An energy chain, 188 mm wide and 64 mm high, starts beside a machine column and runs outward to the left. Its lower run needs a floor that also keeps it from wandering sideways. Distances count from the column's middle, and across from the chain's centreline.

- A 6 mm support plate, 204 mm wide, lies underneath from 118 to 655 mm and bears the weight, including 300 N if someone leans on the end.
- The chain's first pivot is at 258 mm. Its end bracket has four M6 holes, at 187 and 211 mm, 87 mm either side.
- With the carriage fully out, the lower run reaches about 545 mm.
- A flat cable bundle, 48 mm wide, rises through the floor at 221 mm, between 33 and 73 mm to the column's side. It is tied down just beside that point.

200 a year, in oil mist.

The support plate bears the load, so the tray only has to guide, and 2 mm DC01 sheet is enough. It is laser-cut, both lips are bent up, and it is painted.

Between the lips there is 204 mm, which gives the 188 mm chain 8 mm of play on each side. The lips are 20 mm high: they catch the links' lower edges and leave the rest of the chain open. The floor runs from 73 to 655 mm, past the 545 mm that the chain needs and level with the support's end.

A 56 x 40 mm window at 221 mm passes the 48 mm bundle and leaves room for an edge guard. Two 4.5 mm holes next to it take a tie-down plate.

Four 6.6 mm holes match the chain's bracket, so its screws also clamp the tray to the support; one more screw hole lies at 155 mm. Two further holes and two short slots sit at the inner end.

The part in build123d (millimetres):

```python
"""Left tray."""

from functools import cache
from math import dist
from build123d import *

LEFT, RIGHT = -1, 1


def grid(xs, ys):
    return [(x, y) for x in xs for y in ys]


def both(half, middle=0):
    return (middle - half, middle + half)


def moved(points, by):
    return [(x + by[0], y + by[1]) for x, y in points]


CLEAR = {3: 3.4, 4: 4.5, 5: 5.5, 6: 6.6, 8: 9, 10: 11, 12: 13.5}  # ISO 273, medium
CORNER_R = 5
TRAY_X = (73, 655)
TRAY_W = 208
TRAY_T = 2
TRAY_LIP = 20
TRAY_SCREW, TRAY_ROW_X, TRAY_SLOT = (155, -16), 112, (18, 7)
TRAY_SLOTS, TRAY_HOLES = grid([TRAY_ROW_X], both(14)), grid([TRAY_ROW_X], both(54))
SPARE_CHAIN_HOLES = {LEFT: [], RIGHT: grid((211, 235), both(87))}  # for a longer chain
TRAY_WINDOW_BACK, TRAY_WINDOW_W, TRAY_WINDOW_Y = 37, 56, (33, 73)
TIE_PLATE_HOLES = grid(both(20), [0])
TRAY_TIE_Y = 18
END_SCREWS = grid((71, 47), both(87))
CHAIN_START = {LEFT: 258, RIGHT: 417}


def span(xs, ys, r=0, mode=Mode.ADD):
    """A rectangle from side to side, with corners of radius r."""
    with Locations((sum(xs) / 2, sum(ys) / 2)):
        size = abs(xs[1] - xs[0]), abs(ys[1] - ys[0])
        RectangleRounded(*size, r, mode=mode) if r else Rectangle(*size, mode=mode)


def outline(points, mode=Mode.ADD):
    turn = sum(a[0] * b[1] - a[1] * b[0] for a, b in zip(points, points[1:] + points[:1]))
    Polygon(*(points if turn > 0 else points[::-1]), align=None, mode=mode)


def corners(sketch, points):
    return [v for v in sketch.vertices() if any(dist((v.X, v.Y), p) < 0.01 for p in points)]


def angle_section(a, b, t, r=None):
    """A sheet bent square to an inner radius r (or t), its heel on the origin and its legs reaching to x = a and y = b."""
    ta, tb = (t if a > 0 else -t), (t if b > 0 else -t)
    with BuildSketch(mode=Mode.PRIVATE) as section:
        outline([(0, 0), (a, 0), (a, tb), (ta, tb), (ta, b), (0, b)])
        fillet(corners(section, [(0, 0)]), (r or t) + t)
        fillet(corners(section, [(ta, tb)]), r or t)
    return section.sketch


def chain_screws(side):
    return [(CHAIN_START[side] - x, y) for x, y in END_SCREWS]


def harness_x(side):
    return CHAIN_START[side] - TRAY_WINDOW_BACK


def harness_window(side):
    """Where the harness rises into the chain's fixed end"""
    return both(TRAY_WINDOW_W / 2, harness_x(side)), TRAY_WINDOW_Y, CORNER_R


def tray_tie_screws(side, y=TRAY_TIE_Y):
    return moved(TIE_PLATE_HOLES, (harness_x(side), y))


def tray_openings(side):
    with BuildSketch(mode=Mode.PRIVATE) as openings:
        span(*harness_window(side))
        with Locations(*chain_screws(side), *SPARE_CHAIN_HOLES[side], *TRAY_HOLES, TRAY_SCREW):
            Circle(CLEAR[6] / 2)
        with Locations(*tray_tie_screws(side)):
            Circle(CLEAR[4] / 2)
        with Locations(*TRAY_SLOTS):
            SlotOverall(*TRAY_SLOT, rotation=90)
    return openings.sketch


def tray(side):
    with BuildPart() as part:
        extrude(Plane.YZ.offset(TRAY_X[0]) * Pos(TRAY_W / 2, 0) * angle_section(-TRAY_W / 2, TRAY_LIP, TRAY_T), TRAY_X[1] - TRAY_X[0])
        mirror(about=Plane.XZ)
        extrude(tray_openings(side), TRAY_T, mode=Mode.SUBTRACT)
    return part.part


@cache
def make_left_tray():
    return mirror(tray(LEFT), about=Plane.YZ)


result = make_left_tray()
```
